Inside a delivery robot's sheet body, one member on the left ties the chassis to the deck and to the frame that carries the trays.

In mm from the robot's centre on the floor, x left, y rearward, z up:
- Outer skin: inner face at x 178.8, from y −240 to 239.
- Chassis top: z 101. M5 screws come up at x 166, y −122, 122, 224.
- Top plate: underside at z 339. M6 screws from the tray frame come down at x 168, y −130, 18, 166. The frame's front foot comes through the plate down to z 325, at x 158 to 178, y −234 to −201.
- Deck: M3 screws at x 146, y −111, 40, 191.
- A scanner slot with its sheet takes z 193.8 to 246.2, from the front back to y −20.
- A drive wheel, 140 across, reaches out to x 171.5 and turns about y 0, z 70, rising 10. Its sheet housing stands on the chassis from y −84.5 to 84.5, and is held by two M4 studs welded to the member's inner face at y ±60, z 169.

The front end, over the slot, carries 250 N. The member is welded in. 300 a year.

Two rows of screws, one above the other, ask for a channel: a foot on the chassis, an upright web along the skin and a ledge under the top plate. It is one 2 mm DC01 blank, laser cut and folded twice.

The scanner's slot cuts the web right through from the front to y −12, so the part above it is a cantilever 184 mm long. Its web is 93 mm deep: 250 N × 184 mm over 2,870 mm³ is 16 MPa, before the ledge helps. The slot's inner corners have 8 mm radii.

The ledge is 41 mm wide, to reach the deck's screws at x 146. Its holes are 8.7 mm for M6 clinch nuts and 5 mm for M3 rivet nuts; the foot has 6.4 mm for M5 clinch nuts.

An arch from y −85 to 85 removes the foot where the wheel and its housing would strike it. A window of 145 × 100 mm behind the slot takes out 0.2 kg.

CAD program (build123d, mm):

```python
"""Left side member."""

from build123d import *

SKIN, PLATE, HEAVY, CHASSIS_T = 1.2, 2, 3, 4  # sheet for panels, brackets, top plate and chassis
PLATE_R = 1.6
TUBE_T = 20
SIDES = (1, -1)
CLINCH = {3: (4.2, 6.3, 1.5), 4: (5.4, 7.9, 2), 5: (6.4, 8.7, 2), 6: (8.7, 11, 4)}  # shank, body, height
RIVET_NUT = {3: (5, 8, 0.8, 12, 3.7, 7.5), 5: (7, 10, 1, 12, 5.6, 5.5)}  # hole, head, head height, depth, neck bore, thread
WIDTH = 360
LENGTH = 480
SIDE, END = WIDTH / 2, LENGTH / 2
IN_X = SIDE - SKIN
SKIRT_Z, SLOT_Z, SLOT_TOP, DECK_Z = 97, 195, 245, 342
DECK_X = 155
DECK_FRONT = -120
DECK_REAR = 200
DECK_INSET = 9
DECK_Y = (DECK_FRONT + DECK_REAR) / 2
LEDGE_SCREW_YS = (DECK_FRONT + DECK_INSET, DECK_Y, DECK_REAR - DECK_INSET)  # sunk flush and painted
LEDGE_X, LEDGE_Z = 138, DECK_Z - HEAVY  # flanges under the deck
MEMBER_FRONT, MEMBER_NOSE, MEMBER_REAR, MEMBER_SLOT_END, MEMBER_SLOT_R = -215, -196, 234, -12, 8
FOOT_X, ARCH_Y, ARCH_Z = 157, 85, 116
BODY_SCREWS = [(s * 166, y) for s in SIDES for y in (-122, 122, 224)]
FLOOR_Z = SKIRT_Z + CHASSIS_T
FRAME_OUT = 178
FRAME_X = FRAME_OUT - TUBE_T / 2
RAIL_BOLTS = (-130, 18, 166)  # countersunk in the rail's top


def beside(points, distance):
    """The parallel of a polyline, on its left."""
    ways = [(Vector(b) - Vector(a)).normalized() for a, b in zip(points, points[1:])]
    left = [Vector(-w.Y, w.X) for w in ways]
    mitres = [left[0], *((a + b) / (1 + a.dot(b)) for a, b in zip(left, left[1:])), left[-1]]
    return [(p[0] + distance * m.X, p[1] + distance * m.Y) for p, m in zip(points, mitres)]


def rounded(points, radii=0):
    """A polygon with one corner radius, or one for each corner."""
    radii = radii if isinstance(radii, list) else [radii] * len(points)
    if sum(a[0] * b[1] - a[1] * b[0] for a, b in zip(points, points[1:] + points[:1])) < 0:
        points, radii = points[::-1], radii[::-1]
    with BuildSketch() as outline:
        Polygon(*points, align=None)
        for point, radius in zip(points, radii):
            if radius:
                fillet(outline.vertices().sort_by_distance(point)[0], radius)
    return outline.sketch


def bent(points, thickness, radii):
    """The section of a bent sheet that lies on the left of the points, with its inside radii."""
    radii = radii if isinstance(radii, list) else [radii] * (len(points) - 2)
    lefts = [(Vector(b) - Vector(a)).cross(Vector(c) - Vector(b)).Z > 0 for a, b, c in zip(points, points[1:], points[2:])]
    near = [0, *(r + thickness * left for r, left in zip(radii, lefts)), 0]
    far = [0, *(r + thickness * (not left) for r, left in zip(radii, lefts)), 0]
    return rounded(points + beside(points, thickness)[::-1], near + far[::-1])


s = 1

bend = PLATE + PLATE_R + 0.5
with BuildPart() as member:
    extrude(Plane.XZ.offset(-MEMBER_REAR) * bent([(FOOT_X, FLOOR_Z), (IN_X, FLOOR_Z), (IN_X, LEDGE_Z), (LEDGE_X, LEDGE_Z)], PLATE, PLATE_R), MEMBER_REAR - MEMBER_FRONT)
    with BuildSketch(Plane.YZ):
        add(rounded([(-END, SLOT_Z - SKIN), (MEMBER_SLOT_END, SLOT_Z - SKIN), (MEMBER_SLOT_END, SLOT_TOP + SKIN), (MEMBER_NOSE, SLOT_TOP + SKIN),
                     (MEMBER_NOSE, DECK_Z), (-END, DECK_Z)], [0, MEMBER_SLOT_R, MEMBER_SLOT_R, 0, 0, 0]))
        add(rounded([(-ARCH_Y, SKIRT_Z), (ARCH_Y, SKIRT_Z), (ARCH_Y, ARCH_Z), (-ARCH_Y, ARCH_Z)], [0, 0, 10, 10]))
        add(rounded([(45, SLOT_Z), (190, SLOT_Z), (190, 295), (45, 295)], 20))
    extrude(amount=SIDE, mode=Mode.SUBTRACT)
    with Locations(*[(FRAME_X, y, LEDGE_Z) for y in RAIL_BOLTS]):
        Hole(CLINCH[6][0] / 2, bend)
    with Locations(*[(DECK_X - DECK_INSET, y, LEDGE_Z) for y in LEDGE_SCREW_YS]):
        Hole(RIVET_NUT[3][0] / 2, bend)
    with Locations(*[(x, y, FLOOR_Z + PLATE) for x, y in BODY_SCREWS if x > 0]):
        Hole(CLINCH[5][0] / 2, bend)
    if s < 0:
        mirror(about=Plane.YZ, mode=Mode.REPLACE)

result = member.part
```
